Needed: 8,000 rollers a year for the finger guide of a small air gripper. Each turns on a fixed pin and carries two fingers that move in opposite directions, one bearing on its top and the other on its underside.

Measured from the middle of the roller's length:
- The pin is hardened, 2.5 m6 (2.502 to 2.508 mm), and runs right through.
- Each finger has a hardened track 3.5 mm wide, from 1.98 to 3.48 mm out, one on each side.
- Hard liners stand 3.5 mm out at both ends.
- A finger must tilt as little as possible, yet the roller may touch only one flank of each track at a time.
- The largest load is 102 N, at one end, standing still.
- It works greased at 180 cycles a minute, with some dust.

Line contact in a hardened track calls for a hard roller, so I turn it from stainless 420, harden it and grind the outside to 3.49 mm h5. That leaves 0.01 mm in the track: enough to roll on one flank clear of the other, and little enough to limit the finger's tilt.

Pin and track leave a wall of only 0.48 mm. The bore is reamed before hardening and not finished afterwards, so its fit has to absorb the change in size. At 2.53 mm, +0.018 / 0, it has 0.022 to 0.046 mm of play on the pin. Every bore is gauged after hardening. The price is a little more tilt than a closer bore would give.

The length is 6.9 ±0.03 mm between liners 7.0 mm apart, which lets the roller lean through its play without binding at the ends. All edges are broken by 0.15 mm.

The part in CadQuery (millimetres):

```python
"""Guide sleeve, its axis along z and one end on z = 0; the middle of its length, from which the brief measures, is at z = 3.45."""

import cadquery as cq

PIN_D = 2.5
RUN = 0.03  # running clearance
TRACK_W = 3.5
ROLL = 0.01  # play of a guide sleeve in its track
SLEEVE_D, SLEEVE_BORE = TRACK_W - ROLL, PIN_D + RUN  # the bore runs free on an m6 pin as it comes from hardening
SLEEVE_L, SLEEVE_BREAK = 6.9, 0.15  # in grip each sleeve rolls under one track's flank and over the other's

sleeve = (
    cq.Workplane("XY")
    .circle(SLEEVE_D / 2)
    .circle(SLEEVE_BORE / 2)
    .extrude(SLEEVE_L)
    .edges("%CIRCLE")
    .chamfer(SLEEVE_BREAK)
)

result = sleeve
```
